The bridge of a gantry machine is a steel tube, 355.6 mm wide and 660.4 mm high, and this part closes each end. Datum is the middle of the tube's underside. A folding cover is fixed to the part: it hangs 288 mm ahead of the datum, reaches 698 mm up, and folds 180 mm back over the top.

At the left end a cable duct is welded on outside, as wide as the tube, with a 9.5 mm floor flush below its underside. It brings about 300 N at 190 mm from the part, and a cable carrier that hangs from its floor brings up to about 200 N more, with its cables, at 170 mm. Motor and lamp cables must pass from the duct into the tube through an 80 mm rubber-lined opening; the rubber ring needs a 90 mm hole. Twenty a year.

The part is both a lid for the tube and a fixing frame for the cover, so its outline follows both. It is cut from 12.7 mm S235 plate and welded round the tube's end.

The front edge stands 110 mm ahead of the tube, in line with the cover. The top rises to 698 mm over the cover's 180 mm return, then steps down to the tube's top, so other cables can pass over the bridge there. The lower edge drops 9.5 mm to give the duct floor a full-depth weld.

The 90 mm hole is in the middle of the tube's height. Only the left end uses it, and at the right end it stays open to dust until it is plugged. In return, the flat plate can be turned over, so one cut piece serves both ends. The duct's 300 N x 190 mm = 57 N m and the carrier's 200 N x 170 mm = 34 N m make 91 N m, which is small for this plate.

The part in build123d (millimetres):

```python
"""Beam end plate, drawn lying flat: from the middle of the tube's underside x runs to the rear and y up; z = 0 is the middle of its thickness."""

from collections import namedtuple
from build123d import *

PLATE_10 = 9.53
PLATE_13 = 12.7
Tube = namedtuple("Tube", "w h wall r")
BEAM = Tube(355.6, 660.4, 19.05, 28)
BEAM_Z = 2790
BEAM_FRONT = -580
BEAM_Y = BEAM_FRONT + BEAM.w / 2
BELLOWS_FRONT = -690
BELLOWS_TOP = 3488
BELLOWS_RETURN = 180
BEAM_PORT = 90


def outline(*points, mode=Mode.ADD):
    turns = sum(a[0] * b[1] - b[0] * a[1] for a, b in zip(points, points[1:] + points[:1]))
    Polygon(*(points if turns > 0 else points[::-1]), align=None, mode=mode)


def hole(u, v, d):
    with Locations((u, v)):
        Circle(d / 2, mode=Mode.SUBTRACT)


with BuildPart() as part:
    with BuildSketch():
        front, top = BELLOWS_FRONT - BEAM_Y, BELLOWS_TOP - BEAM_Z
        outline((front, -PLATE_10), (BEAM.w / 2, -PLATE_10), (BEAM.w / 2, BEAM.h), (front + BELLOWS_RETURN, BEAM.h), (front + BELLOWS_RETURN, top), (front, top))
        hole(0, BEAM.h / 2, BEAM_PORT)
    extrude(amount=PLATE_13 / 2, both=True)

result = part.part
```
